Please design the seal between a robot joint's housing and its plastic cover. The housing is a 116 mm cylinder cut off at a slant, 18° from square, so its rim is a flat ellipse. The rim's land is 2.6 mm wide at its narrowest, measured inward from the outside, and up to 3.5 mm where the cast wall thickens.

The cover's face lies parallel to the rim. Measured inward from the rim's outside, it is 1.9 mm wide on the rim's low side and 2.7 mm on the high side, where the land is narrowest. It rests on pillars that hold it 1.6 mm away, and a lip on the cover surrounds the rim with 0.25 mm of play, except over the housing's side branch, where it ends 0.25 mm above the rim. Four M3 screws in thin plastic close the joint, so the seal must not need much force. It has to keep out dust and splashes (IP54), and to come away with the cover at service. We use 12,000 a year.

The light closing force calls for closed-cell foam, not solid rubber. I take it 2.4 mm thick, so the fixed 1.6 mm gap squeezes it by a third, enough to follow a cast rim.

The outline is the rim's own ellipse: 116 mm across, and 116 / cos 18° = 122 mm along the slant. The ring is 3.1 mm wide across its short axis. That covers the narrowest land with 0.5 mm to spare inside, and stays flush outside, clear of the cover's lip. The cover's face is narrower than the ring, so the foam is squeezed over a width of 1.9 mm on the low side, rising to 2.6 mm on the high side. The rest hangs free inside.

A flat ring like this is die-cut from sheet. The sheet is self-adhesive on one face, so the ring sticks to the cover and lifts off with it.

The part in FreeCAD (millimetres):

```python
"""Large cap gasket."""

import math
import FreeCAD as App
import Part
from FreeCAD import Vector

r = 58
slant = 18
GASKET = 2.4
GASKET_WIDTH = 3.1


def gasket_ellipses(r, slant):
    return [(minor / math.cos(math.radians(slant)), minor) for minor in (r, r - GASKET_WIDTH)]


def elliptic_disc(major, minor):
    edge = Part.Ellipse(Vector(0, 0, 0), major, minor).toShape()
    return Part.Face(Part.Wire([edge])).extrude(Vector(0, 0, GASKET))


outer, inner = gasket_ellipses(r, slant)
gasket = elliptic_disc(*outer).cut(elliptic_disc(*inner))

result = gasket
Part.show(result)
```
